Two idlers press on the smooth back of a timing belt in a robot's arm, to tension it and keep it at its height. This is their running part, 400 a year.

Take the lower face of its ball bearing as zero.
- Bearing: 8 x 19 x 6 mm; its inner ring sits on a fixed sleeve.
- Belt: 12 mm wide, from -3 to +9 mm. It may wander 0.5 mm each way and no further.
- Below the bearing, the sleeve's foot and boss reach 7.5 mm from the roller's axis.
- Above it, a 6 mm hexagon on the sleeve rises to 7.9 mm. A fitter must get a socket on it with the roller in place.
- Floor at -7.2 mm, lid at +12.8 mm.

The belt presses with up to 440 N; the roller turns at some 210 rpm, in clean air.

The belt is twice as wide as the bearing, but its middle and the bearing's both lie at 3 mm. One bearing therefore carries the 440 N without tilting, and the roller simply overhangs it at both ends.

The running face is 22 mm in diameter and 13 mm wide, which gives the belt its 0.5 mm at each edge. Over the 19.03 mm bore that leaves a wall of 1.5 mm, backed by the bearing's ring in the middle. Flanges at both ends stand 1.4 mm above the face, and their inner sides flare by 0.25 mm so that an edge is led back and not cut.

A lip above the bearing rests on its outer ring and sets the height. Its 17.4 mm hole leaves room for a socket round the hexagon. The open bore below clears the boss. The 0.03 mm in the bore is for adhesive.

All of it is round, so it is turned from 6061 bar and anodised.

The part in OpenSCAD (millimetres):

```openscad
// Lower roller.

$fn = 96;

BOND = 0.03;
LOWER_BELT_W = 12;
LOWER_BELT_Z = 7.7;
LOWER_IDLER_Z = 9.3;
LOWER_ROLLER_D = 22;
LOWER_IDLER_BEARING = [8, 19, 6];
BELT_PLAY = 0.5;
GUIDE_RISE = 1.4;
GUIDE_RIM = 0.7;
GUIDE_FLARE = 0.25;
SLEEVE_SHOULDER = [10, 1.4];

// Heights are from the sleeve's seat, 1.4 below the bearing's lower face. A lip lies on the
// bearing's outer ring, and leaves room for a socket on the hexagon.
module roller_profile(d, bearing, belt_z, belt_w) {
    low = belt_z - BELT_PLAY;
    high = belt_z + belt_w + BELT_PLAY;
    rim = d + 2 * GUIDE_RISE;
    bore = bearing[1] + BOND;
    lip = SLEEVE_SHOULDER[1] + bearing[2];
    lip_d = bearing[1] - 1.6;
    chamfer = 0.3;

    polygon([
        [lip_d / 2, high + GUIDE_RIM],
        [rim / 2, high + GUIDE_RIM],
        [rim / 2, high + GUIDE_FLARE],
        [d / 2, high],
        [d / 2, low],
        [rim / 2, low - GUIDE_FLARE],
        [rim / 2, low - GUIDE_RIM],
        [bore / 2 + chamfer, low - GUIDE_RIM],
        [bore / 2, low - GUIDE_RIM + chamfer],
        [bore / 2, lip],
        [lip_d / 2, lip]
    ]);
}

rotate_extrude()
    roller_profile(LOWER_ROLLER_D, LOWER_IDLER_BEARING, LOWER_BELT_Z - LOWER_IDLER_Z, LOWER_BELT_W);
```
